The upper deck of a 5-inch quadcopter ties its posts together and carries a 180 g battery and, over the nose, a 120 g action camera, both through 10 g knocks. With x sideways and y toward the tail from the centre between the motors, M3-threaded posts stand under it at (±15.25, -73.5), (±29.5, -45.5), (±28.5, 38) and (±15.25, 66.5), two M3 screws for the camera's seat come down at (±15.25, -43) with no post below, and a 16.3 mm camera lens on the centre line swings up through the deck forward of y = -62. A strap 20 x 1.8 mm must hold the battery at y = 8.5 or -21.5, an SMA jack with two M3 flange holes 12.4 mm apart may be fitted at y = 64.3, the battery's connector, 8.1 mm across and 15.7 mm along y, stands up past the deck's edge at (27.8, 16.5), and propeller tips pass 11.8 mm from the axes of the four outer posts just below the deck; 300 a year.

Eight posts share the load, so 2 mm of 7075-T6 is enough, routed from sheet. The body is 38 mm wide, and rounded ears of 5.7 mm radius reach out to the four outer posts. This leaves about 6 mm in plan to the propeller tips. Between the ears, a hollow of 12 mm radius in the edge clears the battery's connector by 2.4 mm.

A notch 23 mm wide, cut back to y = -60, frees the lens. The two screws without posts get 4.2 mm holes for press nuts, since nobody can hold a loose nut there once the deck is on.

Two pairs of slots, 2.5 mm wide and about 23 mm long, take the strap at either battery position. Between them, two pockets from below leave a 0.8 mm skin and save 23 x 86 x 1.2 mm of metal, about 6.6 g. They stop 1.95 mm short of the strap slots. The tail has the SMA hole with its two flange holes, and two further narrow slots.

The part in build123d (millimetres):

```python
"""Top plate."""

import math
from build123d import *

M3_CLEAR = 3.2
CLINCH_HOLE = 4.2  # shank of an M3 press nut
PLATE_T = 2
FRONT_ROOT = (29.5, -45.5)
REAR_ROOT = (28.5, 38)
SQUARE = 30.5  # standard stack pattern; the two nose posts and the two camera-seat screws behind them form this square
POST_X, NOSE_Y, TAIL_Y = SQUARE / 2, -73.5, 66.5
BODY_HALF = 19
CORNER_R = BODY_HALF - POST_X
TOP_EAR_R = 5.7
NOTCH_Y, NOTCH_R = -60, 3  # the lens looks up through this notch
STRAP_SLOT_X, STRAP_SLOT_W, STRAP_SLOT_L, STRAP_SLOT_YS = 14.7, 2.5, 22, (-21.5, 8.5)
TAIL_SLOT_X, TAIL_SLOT_Y, TAIL_SLOT_W = 6.7, 46, 2.2
AERIAL_Y, SMA_CLEAR, AERIAL_PITCH = 64.3, 6.5, 12.4  # spare SMA flange holes in the top plate
POCKET_W, POCKET_R, SKIN = 23, 3.5, 0.8
TOP_POCKETS = [(-57, -8), (-5, 32)]


def polar(radius, angle, about=(0, 0)):
    return about[0] + radius * math.cos(math.radians(angle)), about[1] + radius * math.sin(math.radians(angle))


def both_sides(*points):
    return [(side * x, y) for x, y in points for side in (-1, 1)]


def belt(wheels):
    """Straights and arcs round a row of wheels (x, y, r), anticlockwise; a negative r is a hollow corner."""
    runs = []
    for (x0, y0, r0), (x1, y1, r1) in zip(wheels, wheels[1:] + wheels[:1]):
        way = math.degrees(math.atan2(y1 - y0, x1 - x0) - math.asin((r1 - r0) / math.hypot(x1 - x0, y1 - y0)))
        runs.append((polar(r0, way - 90, (x0, y0)), polar(r1, way - 90, (x1, y1)), way))
    edges = []
    for (start, end, way), after in zip(runs, runs[1:] + runs[:1]):
        edges.append(Edge.make_line(start, end))
        if math.dist(end, after[0]) > 1e-6:
            edges.append(Edge.make_tangent_arc(end, polar(1, way), after[0]))
    return Wire(edges)


def symmetric(wheels):
    """The face inside a belt whose left half is given from nose to tail."""
    return Face(belt(wheels + [(-x, y, r) for x, y, r in reversed(wheels) if x]))


ROOTS = both_sides(FRONT_ROOT, REAR_ROOT)
NOSE_POSTS, TAIL_POSTS, SHELF_REARS = both_sides((POST_X, NOSE_Y)), both_sides((POST_X, TAIL_Y)), both_sides((POST_X, NOSE_Y + SQUARE))


def plate_pockets(spans):
    with BuildSketch() as pockets:
        for start, end in spans:
            with Locations((0, (start + end) / 2)):
                RectangleRounded(POCKET_W, end - start, POCKET_R)
    return pockets.sketch


with BuildPart() as plate:
    with BuildSketch():
        add(symmetric([(POST_X - CORNER_R - NOTCH_R, NOTCH_Y - NOTCH_R, -NOTCH_R), (POST_X, NOSE_Y, CORNER_R),
                       (BODY_HALF + 5, -55.5, -5), (*FRONT_ROOT, TOP_EAR_R), (BODY_HALF + 8, -28.5, -8),
                       (BODY_HALF + 12, 18, -12), (*REAR_ROOT, TOP_EAR_R), (BODY_HALF + 2, 44.5, -2), (POST_X, TAIL_Y, CORNER_R)]))
        with Locations(*ROOTS, *NOSE_POSTS, *TAIL_POSTS, *both_sides((AERIAL_PITCH / 2, AERIAL_Y))):
            Circle(M3_CLEAR / 2, mode=Mode.SUBTRACT)
        with Locations(*SHELF_REARS):
            Circle(CLINCH_HOLE / 2, mode=Mode.SUBTRACT)
        with Locations((0, AERIAL_Y)):
            Circle(SMA_CLEAR / 2, mode=Mode.SUBTRACT)
        with Locations(*both_sides(*[(STRAP_SLOT_X, y) for y in STRAP_SLOT_YS])):
            SlotOverall(STRAP_SLOT_L + STRAP_SLOT_W / 2, STRAP_SLOT_W, rotation=90, mode=Mode.SUBTRACT)
        with Locations(*both_sides((TAIL_SLOT_X, TAIL_SLOT_Y))):
            SlotOverall(STRAP_SLOT_L, TAIL_SLOT_W, rotation=90, mode=Mode.SUBTRACT)
    extrude(amount=PLATE_T)
    extrude(plate_pockets(TOP_POCKETS), amount=PLATE_T - SKIN, mode=Mode.SUBTRACT)

result = plate.part
```
